- Carries an RFID reader over a window in a driverless vehicle's steel floor, so that it reads tags on the ground below.
- Datum: centre of the window, top of the floor plate.
- The window is 150 × 150 mm in 5 mm plate. The plate has four M4 threads at x = ±84, y = ±45.
- The reader is 90 × 90 mm and weighs 160 g. It has M4 holes on a 76 mm square.
- The reader works at 13.56 MHz; steel plate must stay 30 mm from its sides, and nothing conductive may cover its face.
- Nothing may hang below the floor's smooth underside.
- Indoor use, with vibration from floor joints.
- 200 a year.

The reader must look through its support, so the support cannot be metal. A flat acetal plate lets the field pass and needs no window of its own. It is laser cut from 4 mm sheet in one operation, with no tool to pay for.

At 186 × 116 mm it bridges the window and rests 18 mm on the floor at each end. Centred there, the 90 mm reader has 30 mm to the steel all round. Eight 4.5 mm holes do the rest: four over the floor's threads and four for the reader.

The reader's screws enter from below. Their heads are about 2 mm high and stay inside the floor's 5 mm thickness, so the underside remains clear. The load is only 1.6 N, so the plate has no ribs.

The part in CadQuery (millimetres):

```python
"""Tag spacer. Carries the tag reader over the floor's window."""

import cadquery as cq

CLEAR = {3: 3.4, 4: 4.5, 5: 5.5, 6: 6.6, 8: 9}  # ISO 273 medium
TAG_HOLES = 76
TAG_SPACER = (186, 116)
TAG_SPACER_T = 4
TAG_SPACER_HOLES = (168, 90)


def grid(size, centre=(0, 0)):
    """The four corners of a hole pattern."""
    return [(centre[0] + i * size[0] / 2, centre[1] + j * size[1] / 2) for i in (-1, 1) for j in (-1, 1)]


TAG_SPOTS = grid((TAG_HOLES, TAG_HOLES))

result = (
    cq.Workplane("XY")
    .rect(*TAG_SPACER)
    .extrude(TAG_SPACER_T)
    .edges("|Z")
    .fillet(5)
    .faces(">Z")
    .workplane(origin=(0, 0, TAG_SPACER_T))
    .pushPoints(TAG_SPOTS + grid(TAG_SPACER_HOLES))
    .hole(CLEAR[4])
)
```
